A gripper arm slides sideways under a hoisted carriage, and this part turns the corner from its guide to its hanging leg. Distances run outward from the carriage's centre, heights from the guide's seat. The guide is a 15 mm profile rail, 220 mm long, centred at 117.5, with six M3 screws at 40 mm pitch. Its ball carriage sits at 195 when the arm is closed.

The leg is a tube, 40 × 30 mm with 2 mm walls, centred at 352, its top at −74; two M5 screws enter its outer wall at −87 and −112. A tie is screwed on below, at height −26, with M5 at 230 and 270. The pod hangs 61 N on the leg's foot. If a fall is caught, 425 N pushes up at 361. The carriage rises swaying into an opening whose sides stand at 387. 240 a year.

A caught fall decides the section: 425 N × 160 mm = 68 N m where the thin tail begins, at 201. The tail is 30 × 18 mm, so the stress is about 42 MPa, comfortable for 6061-T6. Milling from the side cuts the whole bent profile in one set-up without a weld that could pull the rail's seat out of true.

The arm deepens to 26 mm for the tie and runs into the leg with a 45 mm radius. A spigot 50 mm long plugs into the tube with 0.35 mm of play a side, for the tube's tolerance. It is set 0.35 mm outward so that it bears on the wall that is screwed to it.

The top outer corner slopes back from 372 to 360. That gives 27 mm of room for sway as the part enters the opening, and the slope then leads the arm inward.

The part in CadQuery (millimetres):

```python
"""Shoulder. From its top face, which carries the guide rail. The slope on its outer corner leads a swaying carriage into the opening above it."""

import math
import cadquery as cq

PITCH = {3: 0.5, 4: 0.7, 5: 0.8, 6: 1, 8: 1.25, 10: 1.5, 12: 1.75}  # ISO 261 coarse threads
PLATE_Z = 798
LEG_X = 352
LEG_W = 40
LEG_D = 30
LEG_WALL = 2
LEG_IN, LEG_OUT = LEG_X - LEG_W / 2, LEG_X + LEG_W / 2
LEG_TOP = 708
SPIGOT_L = 50
SPIGOT_PLAY = 0.35
SPIGOT_R = 1.5
LEG_SCREWS = (670, 695)
GUIDE_L = 220
GUIDE_X = 117.5
GUIDE_H = 16
GUIDE_PITCH = 40
GUIDE_HOLES = [GUIDE_PITCH * (k - 2.5) for k in range(6)]
SHOULDER_TOP, SHOULDER_Z, SHOULDER_R = PLATE_Z - GUIDE_H, 756, 45
TIE_X = (215, 285)
TIE_BOLTS = (230, 270)
SIDES = (1, -1)


def holes(body, d, face, points, depth):
    """Holes into the face, at points in its own coordinates."""
    return body.cut(face.pushPoints(points).circle(d / 2).extrude(-depth))


def blind_threads(body, size, face, points, depth):
    body = holes(body, size, face, points, depth)
    return holes(body, size - PITCH[size], face, points, depth + 3 * PITCH[size])


def spigot(start, end, middle=LEG_X):
    """What plugs into a leg's tube, with room for the tolerance of the extrusion."""
    a, b = LEG_W / 2 - LEG_WALL - SPIGOT_PLAY, LEG_D / 2 - LEG_WALL - SPIGOT_PLAY
    tip = end + math.copysign(1, start - end)
    plug = (
        cq.Workplane("XY", origin=(middle, 0, start))
        .rect(2 * a, 2 * b)
        .extrude(end - start)
        .edges("|Z")
        .fillet(SPIGOT_R)
    )
    for s in SIDES:
        corner = [(middle + s * a, tip), (middle + s * a, end), (middle + s * (a - 1), end)]
        plug = plug.cut(cq.Workplane("XZ").polyline(corner).close().extrude(b, both=True))
    return plug


tail, under, foot = GUIDE_X - GUIDE_L / 2, SHOULDER_Z - SHOULDER_TOP, LEG_TOP - SHOULDER_TOP

# corners (x, z) or (x, z, radius)
side = [
    (tail, 0),
    (tail, -18, 3),
    (TIE_X[0] - 14, -18, 12),
    (TIE_X[0] - 4, under),
    (LEG_IN, under, SHOULDER_R),
    (LEG_IN, foot),
    (LEG_OUT, foot),
    (LEG_OUT, -30, 20),
    (LEG_OUT - 12, 0, 4),
]
shoulder = cq.Workplane("XZ").polyline([c[:2] for c in side]).close().extrude(LEG_D / 2, both=True)
for x, z, radius in (c for c in side if len(c) > 2):
    shoulder = shoulder.edges(cq.selectors.NearestToPointSelector((x, 0, z))).fillet(radius)

shoulder = shoulder.union(spigot(foot, foot - SPIGOT_L, LEG_X + SPIGOT_PLAY))  # it bears on the wall that is screwed to it

top_face = cq.Workplane("XY")
under_face = cq.Workplane(cq.Plane(origin=(0, 0, under), xDir=(1, 0, 0), normal=(0, 0, -1)))
spigot_face = cq.Workplane("YZ", origin=(LEG_OUT - LEG_WALL, 0, 0))
shoulder = blind_threads(shoulder, 3, top_face, [(GUIDE_X + x, 0) for x in GUIDE_HOLES], 8)
shoulder = blind_threads(shoulder, 5, under_face, [(x, 0) for x in TIE_BOLTS], 12)
shoulder = blind_threads(shoulder, 5, spigot_face, [(0, z - SHOULDER_TOP) for z in LEG_SCREWS], 12)

result = shoulder
```
